- The tail of a toy mouse: it holds a light ball, about 0.5 g, up behind the body.
- Datum: axis of a 3 mm screw at the deck's top face; + is rearward. Screw head 5.7 mm across.
- Two ribs, 1.0 mm apart, 1 mm high, from +3.0 to +4.2 mm.
- A battery holder lies above. Its rear wall runs from +4.9 to +6.3 mm and starts 3.3 mm up; a slot 1.3 mm wide in its lower edge lets the tail out.
- A switch knob's front face is at +9.5 mm, up to 8 mm high; do not touch it.
- Ball: a round recess 6.6 mm across and 0.7 mm deep, facing forward, with a 3.0 mm post in its middle and a 1 mm groove out.
- Top of the ball: at most 38 mm up.
- Shaken at 113 Hz, pulled by children. 20,000 a year.

Children will bend this, so it should spring back and not snap. Stainless spring wire of 0.6 mm does so, and fits the 0.7 mm recess in the ball. One run of a wire former makes it.

A flat eye, 3.2 mm inside, lies under the screw head, and a short arm runs between the ribs. The wire then turns up with a 1.3 mm bend and leans back 24°. That angle takes it out through the slot in the holder's wall and past the switch knob with about 1 mm to spare.

The straight stem is 30.5 mm long, which puts the top of the ball about 37 mm above the deck. At its end is a second loop, turned across the tail so that it faces forward. It is 4.4 mm outside and 3.2 mm inside, and drops over the post in the ball's recess. The kink before the loop brings the loop's centre in line with the stem.

CAD program (CadQuery, mm):

```python
"""Tail wire. The origin is on the screw's axis at the middle of the eye's wire, 0.3 mm above the deck's top face."""

from math import acos, cos, degrees, radians, sin
import cadquery as cq

WIRE_D, LOOP_R, KINK_R, LOOP_ANGLE, ARM_L = 0.6, 1.9, 1.3, 285, 0.9
KINK_ANGLE = degrees(acos(KINK_R / (KINK_R + LOOP_R)))
NECK = (KINK_R + LOOP_R) * sin(radians(KINK_ANGLE))  # from a loop's centre to the straight wire
TAIL_LEAN = 24
TAIL_L = 30.5
TAIL_TIP = (NECK + ARM_L + KINK_R * cos(radians(TAIL_LEAN)) + (TAIL_L + NECK) * sin(radians(TAIL_LEAN)), 0, KINK_R * (1 - sin(radians(TAIL_LEAN))) + (TAIL_L + NECK) * cos(radians(TAIL_LEAN)))


def eye_points(plane):
    """Points along a flat eye round the plane's origin, from the wire's free end to the neck on the plane's +x."""

    def on_loop(angle):
        a = radians(90 - KINK_ANGLE + angle)
        return (LOOP_R * cos(a), LOOP_R * sin(a))

    half_kink = radians(KINK_ANGLE / 2)
    points = [
        on_loop(LOOP_ANGLE),
        on_loop(LOOP_ANGLE / 2),
        on_loop(0),
        (NECK - KINK_R * sin(half_kink), KINK_R * (1 - cos(half_kink))),
        (NECK, 0),
    ]
    return [plane.toWorldCoords(p) for p in points]


def drawn_wire(edges):
    path = cq.Wire.assembleEdges(edges)
    start = cq.Plane(origin=edges[0].startPoint(), normal=edges[0].tangentAt(0))
    return cq.Workplane(start).circle(WIRE_D / 2).sweep(path, transition="transformed")


def tail_tip():
    """The plane of the tail's loop: x runs down the wire, z points to the rear."""
    lean = radians(TAIL_LEAN)
    return cq.Plane(origin=TAIL_TIP, xDir=(-sin(lean), 0, -cos(lean)), normal=(cos(lean), 0, -sin(lean)))


def root_bend(angle):
    """The point on the bend from the arm into the tail, after a turn of the angle."""
    a = radians(angle)
    return cq.Vector(NECK + ARM_L + KINK_R * sin(a), 0, KINK_R * (1 - cos(a)))


root = eye_points(cq.Plane.XY())
tail = eye_points(tail_tip())[::-1]
bend = [root_bend(turn) for turn in (0, (90 - TAIL_LEAN) / 2, 90 - TAIL_LEAN)]

result = drawn_wire(
    [
        cq.Edge.makeThreePointArc(*root[:3]),
        cq.Edge.makeThreePointArc(*root[2:]),
        cq.Edge.makeLine(root[-1], bend[0]),
        cq.Edge.makeThreePointArc(*bend),
        cq.Edge.makeLine(bend[-1], tail[0]),
        cq.Edge.makeThreePointArc(*tail[:3]),
        cq.Edge.makeThreePointArc(*tail[2:]),
    ]
)
```
